A robot's Wi-Fi radio has to stand upright on the floor sheet and stay there when other robots ram it. The radio is a plain plastic box, 70 wide, 25 deep and 95 high, of 130 g, with no screw holes. It stands on the floor with its back against your part, and students must be able to swap it at an event with hand tools.

Taking the radio's back face and its middle as datum, the floor sheet, 2.28 mm thick, has two 4.9 mm holes 15 mm behind the face, 15 mm to either side. A 5 g knock makes 6.4 N. Indoors; two a year.

With no holes in the radio, something has to go round it. Two cable ties do that, and they can be cut and replaced in a minute. The bracket only needs to be a back plate that they can't slip along.

It is an angle of 2.28 mm 5052-H32, laser cut and folded once. The 25 mm foot takes two 4.8 mm rivets. The upright is 60 mm high, so it backs the radio past its middle.

Notches 5.2 mm high hold the 4.8 mm ties at 18 and 42 mm above the floor. The upright is 76 mm long and each notch is 3 mm deep, which leaves 70 mm between them, the radio's own width. The ties therefore run straight round both. The load is too small to set the thickness.

The model, in CadQuery:

```python
"""Radio bracket."""

import cadquery as cq

SKIN = 2.28
RIVET_HOLE = 4.9
STOP_FOOT = 25
STOP_HOLES = 30
STOP_REACH = 15
RADIO = (70, 25, 95)
RADIO_BRACKET_H, RADIO_TIES, RADIO_NOTCH = 60, (18, 42), (3, 5.2)  # the ties lie in notches of the bracket

long = RADIO[0] + 2 * RADIO_NOTCH[0]
high = RADIO_BRACKET_H
notches = RADIO_TIES

angle = (
    cq.Workplane("XZ")
    .polyline([(0, high), (0, 0), (STOP_FOOT, 0), (STOP_FOOT, SKIN), (SKIN, SKIN), (SKIN, high)])
    .close()
    .extrude(long / 2, both=True)
)
angle = angle.edges("|Y").edges(cq.selectors.NearestToPointSelector((SKIN, 0, SKIN))).fillet(SKIN)
angle = angle.edges("|Y").edges(cq.selectors.NearestToPointSelector((0, 0, 0))).fillet(2 * SKIN)

rivet_holes = (
    cq.Workplane("XY")
    .pushPoints([(STOP_REACH, -STOP_HOLES / 2), (STOP_REACH, STOP_HOLES / 2)])
    .circle(RIVET_HOLE / 2)
    .extrude(SKIN)
)
tie_notches = (
    cq.Workplane("YZ")
    .pushPoints([(y, z) for z in notches for y in (-long / 2, long / 2)])
    .rect(2 * RADIO_NOTCH[0], RADIO_NOTCH[1])
    .extrude(SKIN)
    .edges("|X")
    .fillet(0.2)
)

result = angle.cut(rivet_holes).cut(tie_notches)
```
